- A plain bearing for the small pivots of a prosthetic hand: finger knuckles, thumb swing and gear shafts.
- Shaft: hardened and ground steel, 3.97 mm, greased.
- Seat: a 5.5 mm reamed hole in an aluminium wall, 2.5 mm thick at the thinnest.
- At the knuckles the turning part stands 0.6 mm from the wall. The bush must keep it off the aluminium and leave 0.1 mm of play.
- Worst load: 300 N across the axis, at the index knuckle, while the finger swings slowly or stands still.
- Some seats can only be reached from inside a fork, so it has to go in by hand without a press.
- 1,500 a year.

Slow swinging under load, with grease, suits phosphor bronze on hardened steel. The bush is turned from bar and reamed to 4 mm, which gives the 3.97 mm shaft 0.03 mm of clearance.

A flange 0.5 mm thick and 7 mm across fills the gap to the turning part up to the 0.1 mm of play, so side loads rub on bronze too. Behind it 2.5 mm of sleeve fills the thinnest wall. The bore is 3 mm long in all, and 300 / (4 × 3) = 25 MPa is moderate for bronze at this speed.

The wall of the bush is only 0.7 mm, and a press fit would close the bore. So the outside is 5.47 mm, which leaves 0.03 mm for retaining compound, and the bush slides in by hand. A short taper at the end leads it into the seat.

The part in CadQuery (millimetres):

```python
"""Knuckle bush."""

import cadquery as cq

CHEEK = 2.5
PIVOT_D = 4
GLUE_GAP = 0.03
LEAD_IN = 0.3
PIVOT_SEAT, BUSH_COLLAR, BUSH_RIM = 5.5, 1.5, 0.5

bore, d, flange = PIVOT_D, PIVOT_SEAT - GLUE_GAP, PIVOT_SEAT + BUSH_COLLAR  # bore, outside, flange

knuckle_bush = (
    cq.Workplane("XZ")
    .polyline([
        (bore / 2, -BUSH_RIM),
        (flange / 2, -BUSH_RIM),
        (flange / 2, 0),
        (d / 2, 0),
        (d / 2, CHEEK - LEAD_IN),
        (d / 2 - 0.15, CHEEK),
        (bore / 2, CHEEK),
    ])
    .close()
    .revolve(360, (0, 0, 0), (0, 1, 0))
)

result = knuckle_bush
```
